Two ferrite magnets brake a mower's blades, each shut between a steel flange and a steel shoe 8 mm above it. Design the part that keeps one magnet in place. The datum is the flange's face, midway between two round spacers; +y points to the clutch's axis, 91.5 mm away.

- Spacers: 8 mm diameter, at (16.5, 5) and (-16.5, -5).
- Magnet: 7.9 mm high, x from -14.5 to 14.5, y from -9 to 12.5. The corner at +x +y is cut by 7.5 × 17 mm, the one at -x -y by 6 × 13.5 mm.
- The magnet's end faces must stay free, toward flange and shoe.
- An armature of 76 mm radius turns on the clutch's axis at the same height.
- Riveting the shoe must not load the part or the magnet.
- Up to 100 °C, with vibration and wet grass. 60,000 a year.

Ferrite is brittle and comes with rough edges, so it needs a frame that is neither magnetic nor hard. PA6-GF30, injection moulded, gives that in one piece.

The holder is a wall 1.2 mm thick, open at top and bottom, so that nothing lies between the magnet and the steel. Round notches fit the two spacers with 0.1 mm of play. They locate the holder, and it needs no fixing of its own.

Outside it measures 32 × 24.5 mm at its base. Its edge toward the axis is at y = 14, which leaves 1.5 mm to the armature. Inside there is 0.3 mm round the magnet at the base, and a little less at the top because the walls have 0.75° of draft.

It is 7.9 mm high in a space of 8 mm, so the spacers take the rivets' clamping force.

The part in FreeCAD (millimetres):

```python
"""Magnet holder."""

import math
import FreeCAD as App
import Part
from FreeCAD import Vector

FLANGE_Z = 30
BRAKE_Z = 38
POST_AT = (16.5, 5)
POST_D, POST_H = 8, BRAKE_Z - FLANGE_Z
HOLDER_L, HOLDER_FRONT, DRAFT = 32, 10.5, 0.75
HOLDER_BACK, HOLDER_WALL = 14, 1.2
HOLDER_PLAY = 0.1  # at the spacers and under the shoe, so that riveting crushes neither holder nor magnet
MAGNET_H = POST_H - HOLDER_PLAY
POSTS = [POST_AT, (-POST_AT[0], -POST_AT[1])]


def tan(angle):
    return math.tan(math.radians(angle))


def holder_outline(inset, shrink, z):
    """The rounded rectangle at height z, drawn in by shrink about the same corner centres."""
    radius = 0.8
    x = HOLDER_L / 2 - inset - radius
    front = -HOLDER_FRONT + inset + radius
    back = HOLDER_BACK - inset - radius
    centres = [(x, back), (-x, back), (-x, front), (x, front)]
    arcs = [
        Part.makeCircle(radius - shrink, Vector(cx, cy, z), Vector(0, 0, 1), 90 * i, 90 * (i + 1))
        for i, (cx, cy) in enumerate(centres)
    ]
    edges = []
    for arc, following in zip(arcs, arcs[1:] + arcs[:1]):
        start = arc.valueAt(arc.LastParameter)
        end = following.valueAt(following.FirstParameter)
        edges += [arc, Part.makeLine(start, end)]
    return Part.Wire(edges)


def holder_block(inset):
    """The holder's outside, notched round the spacers, or the room inside its wall."""
    draft = MAGNET_H * tan(DRAFT)
    bottom = holder_outline(inset, 0, 0)
    top = holder_outline(inset, draft, MAGNET_H)
    block = Part.makeLoft([bottom, top], True, True)
    notch = POST_D / 2 + HOLDER_PLAY + inset
    for x, y in POSTS:
        block = block.cut(Part.makeCone(notch, notch + draft, MAGNET_H, Vector(x, y, 0)))
    return block.removeSplitter()


result = holder_block(0).cut(holder_block(HOLDER_WALL)).removeSplitter()
Part.show(result)
```
